Inside an underwater housing a camera slides in from the rear on a removable plate and must come to the same place each time, since buttons stand only 1.5 mm from its keys. 400 plates a year.

Datum: the camera screw's axis and the floor of the groove in the fixed base.
- Groove: 40 mm wide at its floor, 5 mm deep, narrowing upward by 30 degrees a side, open to the rear. The base is 56 mm wide.
- The base's rear face is 17 mm behind the axis, with an M3 hole 3.5 mm below the groove's floor for a thumb screw.
- Camera: underside 8.5 mm above the groove's floor, flat back 27.5 mm behind the axis, 1.5 kg with lens. It must not turn on its screw.
- Camera screw: 1/4-20, with a head 12 mm wide and 5.8 mm high and a 3 mm neck under 4 mm of thread. It must stay captive and stand 4.5 mm proud.

The plate is milled from 6061 and anodised. A dovetail 44 mm long fills the groove with 0.1 mm of play a side. Above it a 3.5 mm plate, 56 mm wide, brings the camera to 8.5 mm.

A lug 14 mm wide and 5 mm thick hangs down behind the base. It meets the base's rear face and fixes how far the plate slides in. The thumb screw passes its 3.4 mm hole and draws it tight. With the lens pointing down, the lug takes the 15 N directly.

A fence 3 mm high and 3 mm thick runs across the rear edge, 27.5 mm behind the screw. The camera's flat back rests on it and cannot turn.

The screw's head is sunk in a 13 mm hole, 6 mm deep. The 2.5 mm of metal left is threaded 1/4-20: once the screw has passed through, its neck turns freely there and its thread keeps it captive.

CAD program (CadQuery, mm):

```python
"""Camera plate. Slides in from the rear until its lug meets the base; the thumb screw draws it tight there."""

import math
import cadquery as cq

WALL = 9.5
FLOOR = 10
PAD = 5.5  # the housing's floor is this much thicker under the base
BASE_W = 56
BASE_Y = (51, 95)
BASE_Z = (FLOOR + WALL + PAD, 40)
DOVETAIL_W, DOVETAIL_H, PLATE_Y, PLATE_L, PLATE_T, FENCE = 40, 5, 68, 44, 3.5, 3
LUG_W = 14
LUG_H = 7.5
THUMB_Z = 31.5
LUG_T = BASE_Y[0] - PLATE_Y + PLATE_L / 2
CAMERA_BACK = 40.5
PLATE_REAR = CAMERA_BACK - FENCE - PLATE_Y
CAMERA_M = 6.35
CAMERA_HEAD_D = 12
CAMERA_SINK = 6
UP = (True, True, False)


def tan(degrees):
    return math.tan(math.radians(degrees))


def dovetail(play=0):
    low, high = DOVETAIL_W / 2 - play, DOVETAIL_W / 2 - play - DOVETAIL_H * tan(30)
    return cq.Workplane("XZ").polyline(
        [(-low, 0), (low, 0), (high, DOVETAIL_H), (-high, DOVETAIL_H)]
    ).close()


top = DOVETAIL_H + PLATE_T
plate = dovetail(0.1).extrude(PLATE_L / 2, both=True)
plate = plate.union(
    cq.Workplane("XY", origin=(0, (PLATE_REAR + PLATE_L / 2) / 2, DOVETAIL_H))
    .box(BASE_W, PLATE_L / 2 - PLATE_REAR, PLATE_T, centered=UP)
)
plate = plate.union(  # keeps the camera from turning
    cq.Workplane("XY", origin=(0, PLATE_REAR + FENCE / 2, top))
    .box(BASE_W, FENCE, FENCE, centered=UP)
)
plate = plate.union(
    cq.Workplane("XY", origin=(0, (LUG_T - PLATE_L) / 2, -LUG_H))
    .box(LUG_W, LUG_T, LUG_H, centered=UP)
)
plate = plate.cut(
    cq.Workplane("XZ", origin=(0, -PLATE_L / 2, THUMB_Z - (BASE_Z[1] - DOVETAIL_H)))
    .circle(3.4 / 2)
    .extrude(-LUG_T)
)
plate = plate.cut(cq.Workplane("XY").circle((CAMERA_HEAD_D + 1) / 2).extrude(CAMERA_SINK))
plate = plate.cut(cq.Workplane("XY").circle(CAMERA_M / 2).extrude(top))

result = plate
```
